- Covers and carries the screw drive of a variable vacuum capacitor. Service people remove it to grease the screw.
- Datum: the copper cup's flat end, on which it sits. Heights run outward.
- Neck to fit: 41.95 mm register up to 3 mm, then plain 40 mm up to 5.5 mm, then M40 x 1.5 up to 13 mm.
- A nut with a 27 mm flange travels 22 mm; its outer face must be stopped at 49 mm with 450 N.
- The screw's 5.97 mm journal needs a bearing on the axis. Its 8 mm shoulder must meet a face at 60 mm with 380 N.
- A 6 x 12 x 4.5 mm thrust bearing takes up to 680 N inward, its outer side at 72 mm. On it turns a 12.7 mm collar, 20 mm long; a coupling needs its last 12 mm.
- Up to 40 cm³ of air goes in or out per sweep.
- Stay within 79 mm diameter, so a clamp can pass. Keep it light.
- 1,000 a year.

Weight and the many coaxial bores point to 6061 aluminium, turned from bar and hard anodised black. It weighs about 0.17 kg; steel would be near 0.5 kg.

Half of a 0.05 mm hard layer grows outward, so it closes each bore by 0.05 mm. A hole reamed to 6 mm would then jam on the 5.97 mm journal, and a 42 mm mouth would have no play on the register. Before anodising, the hole is therefore reamed to 6.05 mm, the mouth bored to 42.05 mm and the thread cut 0.1 mm wider. The sizes below are those after anodising.

A 42 mm mouth slips over the register in the last two turns of the M40 x 1.5 thread, so the housing is centred by the plain diameter, not the thread. The 54 mm base gives a broad seat. A cone leads to a 39 mm nose, which leaves a 3 mm wall around the 33 mm room for the nut.

At 49 mm the room steps down to 20 mm, and that step stops the flange. The face at 60 mm meets the screw's shoulder. Between it and the bearing are 7.5 mm of metal with a reamed 6 mm hole for the journal.

The bearing sits in a 12.1 mm seat, opened to 13.2 mm above so that washer and collar turn freely. The end at 76 mm leaves 16 mm of collar outside. A 3.5 mm side hole lets the air through.

The part in build123d (millimetres):

```python
"""Housing. Its z = 0 is the cup's flat end. Sizes named _AT are measured from the capacitor's other end, from which the cup's flat end is at CROWN_AT."""

from build123d import *

CROWN_AT = 145
PLATE_AT = 52.5
HUB_L = 7
STROKE = 22  # the nut's travel
BELLOWS_L = 82.5
BELLOWS_AT = PLATE_AT + HUB_L
REGISTER_D = 42
REGISTER_H = 3
NECK_D = 40
NECK_PITCH = 1.5
NECK_L = 10
RING_AT = BELLOWS_AT + BELLOWS_L
RING_L = CROWN_AT + REGISTER_H + NECK_L - RING_AT
GUIDE_HEAD_L = 9
NUT_AT = RING_AT + RING_L + GUIDE_HEAD_L
SCREW_D = 6
NUT_T = 5
BEARING_D, BEARING_H, RACE_T = 12, 4.5, 1.25  # thrust bearing F6-12M
COLLAR_AT = 217
BEARING_AT = COLLAR_AT - BEARING_H
BASE_D, BASE_L, CONE_L, NOSE_D, HOUSING_L, NOSE_CHAMFER = 54, 21, 7.5, 39, 76, 2
VENT_D = 3.5
VENT_Z = 31.5
MOUTH_L, HOUSING_THREAD_L, ROOM_D, STOP_BORE, TOP_T = 6, 15, 33, 20, 16
RECESS_D, BEARING_SEAT_D = 13.2, BEARING_D + 0.1
RECESS_L = CROWN_AT + HOUSING_L - BEARING_AT
STOP_Z = NUT_AT + NUT_T + STROKE - CROWN_AT  # the nut's flange lands on this step at least capacitance
EDGE = 0.4  # chamfer on turned edges
UP = (Align.CENTER, Align.CENTER, Align.MIN)


def section(corners):
    """A half section from corners (r, z), or (r, z, radius) where they are rounded."""
    with BuildSketch(Plane.XZ) as half:
        Polygon(*[c[:2] for c in corners], align=None)
        for r, z, radius in (c for c in corners if len(c) == 3):
            fillet(half.vertices().sort_by_distance((r, z))[0], radius)
    return half.sketch


def rim(piece, d, z):
    """The round edge of diameter d at height z."""
    return piece.edges().filter_by(GeomType.CIRCLE).filter_by(lambda e: abs(e.radius - d / 2) + (e.arc_center - Vector(0, 0, z)).length < 1e-3)


HOUSING_OUTSIDE = [(BASE_D / 2, 0), (BASE_D / 2, BASE_L), (NOSE_D / 2, BASE_L + CONE_L), (NOSE_D / 2, HOUSING_L)]
HOUSING_ROOM = [(REGISTER_D / 2, 0), (REGISTER_D / 2, MOUTH_L), ((NECK_D - NECK_PITCH) / 2, MOUTH_L), ((NECK_D - NECK_PITCH) / 2, BASE_L),
                (ROOM_D / 2, BASE_L + CONE_L / 2), (ROOM_D / 2, STOP_Z)]

with BuildPart() as housing:
    revolve(section([(0, 0), *HOUSING_OUTSIDE, (0, HOUSING_L)]), Axis.Z)
    revolve(section([(0, 0), *HOUSING_ROOM, (0, STOP_Z)]), Axis.Z, mode=Mode.SUBTRACT)
    Cylinder(NECK_D / 2, HOUSING_THREAD_L, align=UP, mode=Mode.SUBTRACT)
    Cylinder(STOP_BORE / 2, HOUSING_L - TOP_T, align=UP, mode=Mode.SUBTRACT)
    chamfer(rim(housing, NOSE_D, HOUSING_L), NOSE_CHAMFER)
    chamfer(rim(housing, BASE_D, 0) + rim(housing, REGISTER_D, 0), EDGE)
    with Locations((0, 0, HOUSING_L)):
        CounterBoreHole(SCREW_D / 2, BEARING_SEAT_D / 2, RECESS_L)  # the journal runs in the reamed hole
        Hole(RECESS_D / 2, RECESS_L - BEARING_H + RACE_T)
    with Locations(Location((0, 0, VENT_Z), (0, 90, 0))):
        Cylinder(VENT_D / 2, NOSE_D, align=UP, mode=Mode.SUBTRACT)

result = housing.part
```
